To slow a toy's clockwork, this rocking piece lets a star wheel pass one point at a time. From its axis, where it sits on a 1.6 mm knurled seat, the wheel's axis is 8.6 mm below; the wheel is 0.6 mm thick with 14 points, 12.7 mm across their rounded tips, which pass from back to front under up to 3.9 N mm, and a 1.9 g weight with a 2.6 mm stem must ride 14 mm ahead and 0.7 mm below the axis. It has to start by itself at every position, even when the oil has thinned, in each of 50,000 toys a year.

Pallets, hub and weight arm all lie in one plane, so the anchor is blanked from steel, tumbled smooth, zinc-plated and oiled. At 0.8 mm it is thicker than the wheel and overlaps it by 0.1 mm on each side.

Two pallets stand 30° either side of the line between the axes, with their tips laid out 5.9 mm from the wheel's axis, inside the circle of its points. A point meets them in different directions of travel, so they can't be alike. The entry face slopes 30° from the wheel's tangent and the exit face 52°, chosen so that neither locks below a friction of 0.8.

The bore is 1.56 mm for a press fit. The arm ends in an eye 5.2 mm across, whose 2.7 mm hole takes the weight's stem for riveting.

The model, in build123d:

```python
"""Anchor."""

import math
from build123d import *

PLAY = 0.1
BITE = 0.04
SEAT_D = 1.6
ANCHOR_T, ANCHOR_RISE, ANCHOR_HUB, PALLET_SPREAD, PALLET_TIP_R, PALLET_L = 0.8, 8.6, 1.8, 30, 5.9, 2.5
ENTRY_PALLET, EXIT_PALLET = (30, -10), (52, 20)  # degrees: the working face off the wheel's tangent, the back off its radius; neither locks under a friction of 0.8
WEIGHT_STEM = 2.6
WEIGHT_ARM = 14
WEIGHT_BEARING = 183


def polar(r, degrees, centre=(0, 0)):
    return centre[0] + r * math.cos(math.radians(degrees)), centre[1] + r * math.sin(math.radians(degrees))


WEIGHT_AT = polar(WEIGHT_ARM, WEIGHT_BEARING)


def outline(corners):
    """A face through corners (u, v) or (u, v, radius)."""
    if sum(a[0] * b[1] - a[1] * b[0] for a, b in zip(corners, [*corners[1:], corners[0]])) < 0:
        corners = corners[::-1]
    points, ends, edges = [Vector(c[0], c[1]) for c in corners], [], []
    for k, corner in enumerate(corners):
        way_in, way_out = (points[k] - points[k - 1]).normalized(), (points[(k + 1) % len(points)] - points[k]).normalized()
        reach = corner[2] * math.tan(math.radians(way_in.get_angle(way_out)) / 2) if len(corner) > 2 else 0
        ends.append((points[k] - way_in * reach, points[k] + way_out * reach, way_in))
    for (_, last, _), (start, end, way_in) in zip([ends[-1], *ends], ends):
        if (start - last).dot(way_in) < -1e-6:
            raise ValueError(f"no room for the radius near {start}")
        edges += [Edge.make_line(last, start)] if (start - last).length > 1e-6 else []
        edges += [Edge.make_tangent_arc(start, way_in, end)] if (end - start).length > 1e-6 else []
    return Sketch([Face(Wire(edges))])


BORE = SEAT_D - BITE


def pallet(bearing, slope, back):
    """The root of its working face, its tip, and the root of its back."""
    tip = polar(PALLET_TIP_R, bearing, (0, -ANCHOR_RISE))
    return [(*polar(PALLET_L, bearing - 90 + slope, tip), 0.4), (*tip, 0.2), (*polar(PALLET_L, bearing + back, tip), 0.4)]


def anchor_flat():
    """Two pallets, each sloped to its own way of travel, and an arm for the weight. The teeth pass them from +u to -u."""
    entry, leaving = pallet(90 - PALLET_SPREAD, *ENTRY_PALLET), pallet(90 + PALLET_SPREAD, *EXIT_PALLET)
    arm = [polar(ANCHOR_HUB, WEIGHT_BEARING + a, WEIGHT_AT) for a in (90, -90)]
    with BuildSketch() as flat:
        add(outline([*entry, (0, -ANCHOR_HUB, 4), *leaving, *arm, (entry[2][0], ANCHOR_HUB, 3), (entry[0][0] + 0.8, -1, 2)]))
        Circle(BORE / 2, mode=Mode.SUBTRACT)
        with Locations(WEIGHT_AT):
            Circle(WEIGHT_STEM)
            Circle(WEIGHT_STEM / 2 + PLAY / 2, mode=Mode.SUBTRACT)
    return flat.sketch


with BuildPart() as anchor:
    extrude(anchor_flat(), ANCHOR_T)

result = anchor.part
```
